Job: lift a quarter of an 85 g drone. The fan turns clockwise seen from above and blows down. It makes 0.21 N at 29,500 rpm in hover, and 0.30 N at 35,700 rpm with 2.4 mN m at most.

Datum: the motor bell's top face and axis, mm. The bell is 10.4 across. Its rim has three wedge notches at 60, 180 and 300°, 1 deep, 1.5 wide at the top and 0.8 at the bottom. They reach 0.85 in from the bell's side. Three windows at 0, 120 and 240° are 2.2 wide and lie 1.3 to 2.35 below the top. The duct has a bore of 31.4. The case's top face is 0.5 above the datum, and fixed spokes lie 10.4 below it; stay 1 clear of them.

The fan goes on from above by hand press and must not lift off in flight. Each craft takes two of this hand, so 40,000 a year.

A 30 mm fan leaves 0.7 mm to the duct wall, and a height of 7 mm stays well clear of the spokes. Six blades flatten from about 50° near the hub to 28° at the tip, because the tip moves faster through the same downward flow. They are cambered, with blunt edges about 0.9 mm high near the hub and 0.65 mm at the tip. Nylon, PA6, fills such thin blades in the mould.

The hub, 13 mm across, is a sleeve over the bell. Six crush ribs with 0.2 mm of press on the diameter centre it. They need not carry the torque: three wedge keys do, with 2.4 / 5.2 / 3 = 0.15 N on each. Their taper steers them into the notches.

Thrust pulls the fan upward off the bell. Three barbs, 0.3 mm deep, snap into the windows under the bell's cap and take 0.1 N each. A slot above each barb lets the mould's steel form it without a slide.

The model, in FreeCAD:

```python
"""Clockwise fan. Turns clockwise, seen from above. Z = 0 is its underside; the datum, the bell's top face, is at Z = 7."""

import math
import FreeCAD as App
import Part
from FreeCAD import Vector

DRAFT = 0.6
FAN_D, FAN_H, HUB_D, BLADES = 30, 7, 13, 6
HUB_ROUND = 0.5
FAN_PRESS, FAN_RIB_W = 0.2, 0.6  # crush ribs in the hub
FAN_KEY = (0.7, 1.2, 1)
FAN_KEY_TIP = 0.5
BARB = (0.3, 1.6, 0.85)  # radial, wide and high; three catch under the bell's cap
BLADE_ROWS = [(5.2, -1.25, 6.4, 2.4, 1.15, 1, 1.4),
              (7, -1.25, 6.45, 3.3, 1, 0.9, 1.3),
              (8.8, -1.55, 6.5, 3.8, 1, 0.8, 1.15),
              (10.6, -2.2, 6.5, 3.5, 1.2, 0.75, 1.05),
              (13, -3.9, 6.45, 2.85, 1.6, 0.7, 0.95),
              (15.2, -6.1, 6.4, 2.3, 2, 0.65, 0.85)]
CAMBER = 0.7
BELL_D = 10.4
BELL_TOP = 1.3
BARB_Z = FAN_H - BELL_TOP - 0.05
Z_AXIS = Vector(0, 0, 1)


def polar(shape, count, start=0):
    """Copies of a shape, evenly spaced around the Z axis."""
    return [shape.rotated(Vector(), Z_AXIS, start + i * 360 / count) for i in range(count)]


def blade_section(row):
    """A cambered section with blunt edges."""
    x, y0, z0, y1, z1, edge, belly = row
    zm = (z0 + z1) / 2 + CAMBER
    back, face = Part.BezierCurve(), Part.BezierCurve()
    for curve, k in ((back, 1), (face, -1)):
        curve.setPoles([Vector(x, y0, z0 + k * edge / 2),
                        Vector(x, (y0 + y1) / 2, zm + k * (belly - edge / 2) * 1.5),
                        Vector(x, y1, z1 + k * edge / 2)])
    return Part.Wire([back.toShape(),
                      Part.makeLine(Vector(x, y1, z1 + edge / 2), Vector(x, y1, z1 - edge / 2)),
                      face.toShape(),
                      Part.makeLine(Vector(x, y0, z0 - edge / 2), Vector(x, y0, z0 + edge / 2))])


def fan_key(play=0):
    """A wedge-shaped key on the bell's rim, hanging from Z = 0."""
    radial, wide, high = FAN_KEY
    flank = [(FAN_KEY_TIP / 2 + play, -high), (wide / 2 + play, 0)]
    outline = flank + [(-y, z) for y, z in flank[::-1]]
    x = BELL_D / 2 - radial - play
    profile = Part.makePolygon([Vector(x, y, z) for y, z in outline + outline[:1]])
    return Part.Face(profile).extrude(Vector(2 * (radial + play), 0, 0))


sections, lean, key = [blade_section(row) for row in BLADE_ROWS], FAN_H * math.tan(math.radians(DRAFT)), fan_key()
crest, root = BELL_D / 2 - BARB[0], BELL_D / 2 + 0.2

outline = [(crest, BARB_Z), (crest, BARB_Z - 0.15), (root - 0.15, BARB_Z - BARB[2]), (root, BARB_Z - BARB[2]), (root, BARB_Z)]
profile = Part.makePolygon([Vector(x, -BARB[1] / 2, z) for x, z in outline + outline[:1]])
barb = Part.Face(profile).extrude(Vector(0, BARB[1], 0))

# The cylinder's seam lies opposite the blade
envelope = Part.makeCylinder(FAN_D / 2, FAN_H).rotated(Vector(), Z_AXIS, 180)
blade = Part.makeLoft(sections, True, False, False, 8).common(envelope)

# The hub's seam lies between two blades
hub = Part.makeCone(HUB_D / 2 + lean / 2, HUB_D / 2 - lean / 2, FAN_H).rotated(Vector(), Z_AXIS, 37)
hub = hub.makeFillet(HUB_ROUND, [e for e in hub.Edges if e.CenterOfMass.z < 0.01])
fan = hub.fuse(polar(blade, BLADES)).removeSplitter()
fan = fan.cut(Part.makeCone(BELL_D / 2 + 0.02 + lean, BELL_D / 2 + 0.02, FAN_H)).removeSplitter()
mouth = [e for e in fan.Edges
         if isinstance(e.Curve, Part.Circle) and e.CenterOfMass.z < 0.01 and e.Curve.Radius < BELL_D / 2 + 0.3]
fan = fan.makeChamfer(0.3, mouth)

rib = Part.makeBox(0.5, FAN_RIB_W, FAN_H - HUB_ROUND, Vector((BELL_D - FAN_PRESS) / 2, -FAN_RIB_W / 2, HUB_ROUND))
fan = fan.fuse(polar(rib, BLADES, 30)).removeSplitter()

# Keys that steer into the bell's notches, bottom there and carry the torque
fan = fan.fuse(polar(key.translated(Vector(0, 0, FAN_H)), 3, 60)).removeSplitter()

# Barbs that snap into the bell's windows and take the thrust, each under a slot for the mould's steel
fan = fan.fuse(polar(barb, 3)).removeSplitter()
slot = Part.makeBox(1, BARB[1], FAN_H, Vector(root - 0.05 - 1, -BARB[1] / 2, BARB_Z))
fan = fan.cut(polar(slot, 3)).removeSplitter()

result = fan
Part.show(result)
```
